At each of its four feet a small quadcopter has to hold two things together: the 2 mm carbon rod of its hoop, and the end of a 2 mm steel strut that lies beside it. The part that does so is also what touches the floor.

- The strut comes down at 37 degrees to the floor, turns square with a 4 mm bend radius, and lies 9 mm straight along the rod.
- The part is threaded on the rod before the hoop is closed. The strut goes in afterwards, by hand.
- A 0.5 mm steel rope takes a tight turn round the outside and pulls inward with up to 100 N in a hard landing. It must not cut through.
- The rod's centre runs 3 mm above the floor.
- Hard indoor floors; four pieces a year.

A short length of elastic hose does all of this without a fitting. The outline round two touching 2 mm wires measures 10.3 mm. A 3 mm bore measures 9.4 mm round, so it has to stretch by about 9% and grips both.

The outside is 7 mm, which gives a 2 mm wall. The rope is pulled tight until it lies flush, 0.5 mm deep, so about 1.5 mm of wall is left under it. The wall also sets the rod's height: the hose lies snug over the two wires, so the rod's centre stands on 2 mm of wall and 1 mm of rod, about 3 mm above the floor. An outside of 6 mm would leave a 1.5 mm wall and set the rod too low, at about 2.5 mm. I take polyurethane because it resists cutting and wear far better than soft silicone or PVC.

At 16 mm long it covers the strut's bend and its straight end, with room for the rope's turn over the straight part. The strut enters through a 3.5 mm hole in one wall only, 3.5 mm from the middle. The hole is wider than the wire so that the bent end can be worked through. The piece is cut from stock hose and pierced.

The model, in CadQuery:

```python
"""Foot hose."""

import cadquery as cq

HOSE_D = 7  # the 2 mm wall and half the rod set the rod's centre 3 mm above the floor
HOSE_BORE = 3
HOSE_L = 16
HOSE_HOLE, HOSE_HOLE_AT = 3.5, 3.5  # through one wall, for the strut


def tube(outside, bore, length, start=0.0):
    """A length of tube along z."""
    return (
        cq.Workplane("XY")
        .workplane(offset=start)
        .circle(outside / 2)
        .circle(bore / 2)
        .extrude(length)
    )


strut_hole = (
    cq.Workplane("YZ")
    .center(0, HOSE_HOLE_AT)
    .circle(HOSE_HOLE / 2)
    .extrude(-HOSE_D)
)
hose = tube(HOSE_D, HOSE_BORE, HOSE_L, -HOSE_L / 2).cut(strut_hole)

result = hose
```
